Three of a six-rotor spraying drone's two-bladed folding propellers turn anticlockwise, seen from above. This is their blade.

- It turns on an 8 mm bolt, 24 mm from the shaft, between hub and cap, whose faces are 12 mm apart. Two washers, 22 mm across and 1 mm thick, and a spring washer that needs 0.7 mm share that gap.
- A post on the hub has its face 12.5 mm from the bolt's axis. The blade must fold past 90 degrees either way.
- Neighbouring shafts are 650 mm apart; keep at least 50 mm between tips.
- Each propeller lifts 41 N at 3,600 rpm in hover. Design for 120 N at 6,300 rpm.
- Rain, sun and farm chemicals; users replace damaged blades.
- 1,800 a year, alike enough to be paired by weight.

Six hundred millimetres is the largest propeller that fits; I take 584 mm, so the tip is 268 mm from the bolt. A twisted blade at 1,800 a year is work for injection moulding, and PA6-GF30 gives strength at a price that suits a spare.

The chord is widest, about 55 mm, some 62 mm from the bolt. The blade angle falls outward for a pitch of about 230 mm.

A blade of some 46 g, centred 121 mm from the shaft, pulls 0.046 x 0.121 x 660² = 2.4 kN at 6,300 rpm. On the bolt that is 2,400 / (8 x 9.3) = 32 MPa. The sections rise toward the tip, so this pull counters much of the bending from thrust.

The root is 9.3 mm thick, what the washers leave, and 24 mm across, so it covers them and turns past the post. A ring groove and two flutes core it from below, to avoid thick sections that sink.

CAD program (FreeCAD, mm):

```python
"""Propeller blade CCW."""

import math
import FreeCAD as App
import Part
from FreeCAD import Vector

DRAFT = 2
BLADE_BOLT_D = 8
BLADE_ROOT_D = 24
BLADE_ROOT_T = 9.3
BLADE_HEEL = -11.6  # the flat where the gate is cut off
BLADE_CORE_R, BLADE_FLUTE_X, BLADE_FLUTE_Y, BLADE_FLUTE_W = (7.3, 9.1), (6.8, 44), (4.5, -3), 3  # root and neck are cored from below
BLADE_EDGE = 0.8  # trailing edge
BLADE_ROWS = [  # from the bolt; leading edge y, z; trailing edge y, z; thickness
    (5, 10, 0, -10, 0, 8.2), (17, 11.5, 0.4, -13, -0.6, 8.2), (30, 13, 2.5, -20, -3.2, 7.2), (45, 15, 5.5, -30, -8.8, 5.8),
    (62, 17, 7.5, -35, -11, 4.9), (85, 17.5, 8, -33.5, -8.5, 4.4), (115, 17, 8, -30, -4.5, 4), (150, 16, 8.2, -25.5, -0.6, 3.5),
    (185, 14, 8.5, -21.5, 2.3, 3), (215, 12, 9, -17.5, 4.5, 2.6), (238, 10.5, 9.3, -14.5, 5.9, 2.2), (254, 9, 9.5, -12.5, 6.7, 2),
    (263, 6.5, 9.4, -11, 7.2, 1.7), (268, 2, 9, -8, 7.8, 1.4)]
X = Vector(1, 0, 0)
Z = Vector(0, 0, 1)


def blade_point(row, along, side, hand):
    """A point of a section, at a fraction of its chord; side is 1 on top, -1 below and 0 on the camber line."""
    x, y0, z0, y1, z1, thick = row
    nose, chord = Vector(x, y0, z0), Vector(0, y1 - y0, z1 - z0)
    camber = 0.16 * min(x / 60, 1) * chord.Length * along * (1 - along)
    half = 1.3 * (thick - BLADE_EDGE / 2) * math.sqrt(along) * (1 - along) + BLADE_EDGE / 2 * math.sqrt(along)
    point = nose + chord * along + chord.cross(X).normalize() * (camber + side * half)
    return Vector(x, hand * point.y, point.z)


def blade_section(row, hand):
    steps = range(-8, 9)
    points = [blade_point(row, (i / 8) ** 2, math.copysign(1, i), hand) for i in steps]
    curve = Part.BSplineCurve()
    curve.interpolate(Points=points, Parameters=[float(i) for i in steps])
    return Part.Wire([curve.toShape(), Part.LineSegment(points[-1], points[0]).toShape()])


def slot(x0, x1, y, r, z):
    """A slot outline around the centres of its two ends."""
    a, b, c = Vector(x0, y - r, z), Vector(x1, y - r, z), Vector(x1 + r, y, z)
    d, e, f = Vector(x1, y + r, z), Vector(x0, y + r, z), Vector(x0 - r, y, z)
    sides = [Part.LineSegment(a, b), Part.Arc(b, c, d), Part.LineSegment(d, e), Part.Arc(e, f, a)]
    return Part.Wire([side.toShape() for side in sides])


def blade_cores(hand):
    (inner, outer), (start, stop), depth = BLADE_CORE_R, BLADE_FLUTE_X, BLADE_ROOT_T / 2 + 1
    flare = depth * math.tan(math.radians(DRAFT))
    base = Vector(0, 0, -depth)
    ring = Part.makeCone(outer + flare, outer, depth, base).cut(Part.makeCone(inner - flare, inner, depth, base))
    ring = ring.rotated(Vector(), Z, hand * 30)  # the seam lies in a flute
    r = BLADE_FLUTE_W / 2
    flutes = [
        Part.makeLoft([slot(start + r, stop - r, hand * y, r, 0),
                       slot(start + r, stop - r, hand * y, r + flare, -depth)], True, True)
        for y in BLADE_FLUTE_Y]
    return ring.multiFuse(flutes).removeSplitter()


hand = 1

blade = Part.makeLoft([blade_section(row, hand) for row in BLADE_ROWS], True, False, False, 8)

root_r, root_h = BLADE_ROOT_D / 2, BLADE_ROOT_T / 2
end_r = root_r - root_h * math.tan(math.radians(DRAFT))
root = Part.makeCone(root_r, end_r, root_h).fuse(Part.makeCone(end_r, root_r, root_h, Vector(0, 0, -root_h)))
root = root.rotated(Vector(), Z, 180)  # the seam goes with the gate

wing = blade.fuse(root).removeSplitter()
wing = wing.cut(Part.makeCylinder(BLADE_BOLT_D / 2 + 0.1, 40, Vector(0, 0, -20)))
wing = wing.cut(blade_cores(hand))
wing = wing.cut(Part.makeBox(10, 60, 40, Vector(BLADE_HEEL - 10, -30, -20)))

result = wing.removeSplitter()
Part.show(result)
```
